- Job: closes the battery bay in the floor of a small toy robot. A child must not open it without a tool.
- Datum: centre of the bay opening on the floor's outer face; y to the rear, z into the robot.
- Opening: 49.3 x 22.3 mm (x by y). Ledges for the door at z 1.3.
- Front edge: two windows at x ±13, each 6.6 mm wide, run forward from the opening to y -12.5. The floor ahead of them is 1.3 mm thick. Free height in the windows: to z 3.9.
- Rear: a recess 10.3 mm wide and 1.3 mm deep, round-ended about an M2 thread at y 16. The screw's head is 4 mm across.
- Two cells of 11 g each lie 0.35 mm above the ledges. Their contact springs push along x, not on the door.
- Falls of 0.75 m onto a hard floor.
- 100,000 a year.

One screw has to hold the whole door, so the front edge must lock by shape. Two hooks, 6 mm wide, go in through the windows and lie on the inside of the floor, overlapping it by about 1.3 mm with 0.15 mm of play. The door tilts in, hooks first, and swings shut.

The plate is 1.3 mm thick, so it fills the depth down to the ledges and ends flush with the floor. It is 48.9 x 21.8 mm, which leaves 0.2 mm or a little more all round. A round-ended lug, 10 mm wide, carries the 2.3 mm screw hole at the rear.

I mould it in ABS, which is tough enough for the cells' knock in a fall. The hooks' tips reach out beyond the plate's front edge with nothing below them, so the outer half of the mould can rise under them and no slide is needed.

The model, in CadQuery:

```python
"""Battery door. The brief's datum lies at (0, BAY_Y, FLOOR_Z) here; the axes run the same way."""

import cadquery as cq

WALL = 1.5
SHELL = 1.3
GAP = 0.15  # between neighbouring shells
CLEAR_D = 2.3
FLOOR_Z = 4.4
DECK_Z = FLOOR_Z + SHELL
BAY_Y = 14.5
BAY_L = 49
BAY_W = 22
DOOR_T, DOOR_SCREW_Y, DOOR_LUG_W = SHELL, 30.5, 10
HOOK_X, HOOK_W, HOOK_REACH = 13, 6, 1.3
SIDES = (1, -1)


front, top = BAY_Y - BAY_W / 2, FLOOR_Z + DOOR_T
door = (
    cq.Workplane("XY", origin=(0, BAY_Y, FLOOR_Z))
    .rect(BAY_L - 0.1, BAY_W - 0.2)
    .extrude(DOOR_T)
    .edges("|Z")
    .fillet(0.5)
)
door_lug = (
    cq.Workplane("XY", origin=(0, DOOR_SCREW_Y - DOOR_LUG_W / 2, FLOOR_Z))
    .slot2D(2 * DOOR_LUG_W, DOOR_LUG_W, 90)
    .extrude(DOOR_T)
)
door = door.union(door_lug)

for side in SIDES:  # hooks that lie on the floor's inside
    tip, heel = front - SHELL - 0.2 - HOOK_REACH, front - SHELL + 0.3
    hook = (
        cq.Workplane("YZ", origin=(side * HOOK_X, 0, 0))
        .polyline([(heel, FLOOR_Z), (front + 0.5, FLOOR_Z), (front + 0.5, top), (front + 0.3, DECK_Z + WALL), (tip, DECK_Z + WALL),
                   (tip, DECK_Z + 0.4), (tip + 0.5, DECK_Z + GAP), (heel, DECK_Z + GAP)])
        .close()
        .extrude(HOOK_W / 2, both=True)
    )
    door = door.union(hook)

screw_hole = cq.Workplane("XY", origin=(0, DOOR_SCREW_Y, FLOOR_Z)).circle(CLEAR_D / 2).extrude(DOOR_T)
result = door.cut(screw_hole)
```
